- Job: close a steering gear from below, keeping dirt and fingers out of the open mesh.
- Datum: steering axis (x, y) and floor (z), mm.
- Above it, a ring gear of 276 mm tip diameter turns on the axis, and a pinion of 60 mm tip diameter turns at (0, -162). The pinion's screw head reaches down to z 276.
- A round flange, 266 mm across, z 270 to 285, turns ±95° and passes through this part.
- A guard wall stands on it from z 274 up. The wall's outside is 146 from the axis at front, rear and left, and runs out to a rounded nose at y -205.
- M6 threads in the deck, underside z 320, at (0, 162) and (±58, -142), with 12.7 mm sleeves below them.
- Carries only the guard's own weight. Dry floor dust, some grease. 400 a year.

This is a flat cover with almost no load, so 3.04 mm S235 is enough. It is laser-cut and coated together with the guard.

The outline follows the outside of the wall, which leaves an edge to weld along. The bore is 269 mm, giving the turning flange 1.5 mm all round: small enough to keep most dirt out, with no rubbing seal. With its top at z 274, the plate clears the pinion's screw head by 2 mm.

Two of the screw points lie inside the wall, beside the pinion. The third, at y 162, lies outside it, so the plate grows a tongue 18 mm wide there, reaching to y 172. All three holes are 6.6 mm, for M6 screws driven from below, so the guard comes off without touching the gears.

CAD program (build123d, mm):

```python
"""Gear guard floor."""

import math
from typing import NamedTuple
from build123d import *

X = Vector(1, 0, 0)
Z = Vector(0, 0, 1)
CUT = Mode.SUBTRACT
HOME = Location()
T3 = 3.04
CLEARANCE = {3: 3.4, 4: 4.5, 5: 5.5, 6: 6.6, 8: 9, 10: 11, 12: 13.5, 16: 17.5}
CAP, BUTTON, SUNK = "ISO4762", "ISO7380", "ISO10642"
HEADS = {  # across, high, key
    CAP: {3: (5.5, 3, 2.5), 4: (7, 4, 3), 5: (8.5, 5, 4), 6: (10, 6, 5), 8: (13, 8, 6), 10: (16, 10, 8), 12: (18, 12, 10)},
    BUTTON: {4: (7.6, 2.2, 2.5), 5: (9.5, 2.75, 3), 6: (10.5, 3.3, 4), 8: (14, 4.4, 5)},
    SUNK: {4: (8.96, 2.48, 2.5)},
}
DECK_Z = 320
CASE_FLANGE = (266, 15)
GEAR_GUARD_R, GEAR_GUARD_BORE, GEAR_GUARD_Z, GEAR_GUARD_NOSE = 146, CASE_FLANGE[0] + 3, 274, (222, 36)
GEAR_GUARD_SPOTS = [(0, 162), (-58, -142), (58, -142)]


class Screws(NamedTuple):
    """Like screws. Each seat lies under a head with its Z outward; the set repeats at each place in `on`."""

    standard: str
    d: int
    length: int
    grip: float
    seats: list
    on: tuple = (HOME,)

    @property
    def placed(self):
        return self._replace(seats=[place * seat for place in self.on for seat in self.seats], on=(HOME,))


def facing(way, *points):
    """A place at each point, with its Z along way and, where it can be, its Y upward."""
    across = X if abs(Vector(way).Z) > 0.999 else Z.cross(Vector(way))
    return [Location(Plane(point, x_dir=across, z_dir=way)) for point in points]


def both(half, middle=0):
    return middle - half, middle + half


GEAR_GUARD_SCREWS = Screws(CAP, 6, 60, DECK_Z - GEAR_GUARD_Z + T3, facing(-Z, *[(*spot, GEAR_GUARD_Z - T3) for spot in GEAR_GUARD_SPOTS]))


def outline(corners):
    """A face through corners (u, v) or (u, v, radius)."""
    points, turns = [Vector(*corner[:2]) for corner in corners], []
    for k, (corner, point) in enumerate(zip(corners, points)):
        if len(corner) < 3 or not corner[2]:
            turns.append([point])
            continue
        back, on = (points[k - 1] - point).normalized(), (points[(k + 1) % len(points)] - point).normalized()
        half = math.acos(back.dot(on)) / 2
        reach, rise = corner[2] / math.tan(half), corner[2] / math.sin(half) - corner[2]
        turns.append([point + back * reach, point + (back + on).normalized() * rise, point + on * reach])
    edges = []
    for turn, following in zip(turns, turns[1:] + turns[:1]):
        if len(turn) > 1:
            edges.append(Edge.make_three_point_arc(*turn))
        edges.append(Edge.make_line(turn[-1], following[0]))
    return Face(Wire(edges))


def oblong(us, vs, r=0):
    return outline([(us[0], vs[0], r), (us[1], vs[0], r), (us[1], vs[1], r), (us[0], vs[1], r)])


def centred(size, u=0, v=0):
    return oblong(both(size[0] / 2, u), both(size[1] / 2, v), *size[2:])


def along_z(sketch, zs, mode=Mode.ADD):
    """Extrudes an (x, y) sketch."""
    extrude(Plane.XY.offset(zs[0]) * sketch, zs[1] - zs[0], dir=Z, mode=mode)


def turned(profile, mode=Mode.ADD, place=HOME):
    """Revolves an (r, z) profile about the Z axis of place."""
    revolve(place * (Plane.XZ * outline(profile)), Axis.Z.located(place), mode=mode)


def disc(d, zs, places=(HOME,), mode=Mode.ADD):
    """A cylinder on the Z axis of each place."""
    with Locations(*[place * Pos(0, 0, sum(zs) / 2) for place in places]):
        Cylinder(d / 2, zs[1] - zs[0], mode=mode)


def bore(d, zs, places=(HOME,)):
    disc(d, zs, places, CUT)


def clear(screws):
    """Clearance holes under the heads."""
    bore(CLEARANCE[screws.d], (-screws.grip - 1, 1), screws.seats)
    if screws.standard == SUNK:
        across = HEADS[SUNK][screws.d][0]
        for seat in screws.seats:
            turned([(0, 1), (across / 2 + 1, 1), (0, -across / 2)], CUT, seat)


def gear_guard_corners(grow=0):
    """Round the slewing ring and out round the pinion."""
    r, (tip, nose) = GEAR_GUARD_R, GEAR_GUARD_NOSE
    bend = r - 10 + grow
    return [(-r, r, bend), (-r, -r / 2, bend), (0, -tip, nose + grow), (r, -r / 2, bend), (r, r, bend)]


zs = (GEAR_GUARD_Z - T3, GEAR_GUARD_Z)
with BuildPart() as floor:
    along_z(outline(gear_guard_corners(T3)), zs)
    along_z(centred((18, 36, 8), 0, GEAR_GUARD_SPOTS[0][1] - 8), zs)
    bore(GEAR_GUARD_BORE, zs)
    clear(GEAR_GUARD_SCREWS)

result = floor.part
```
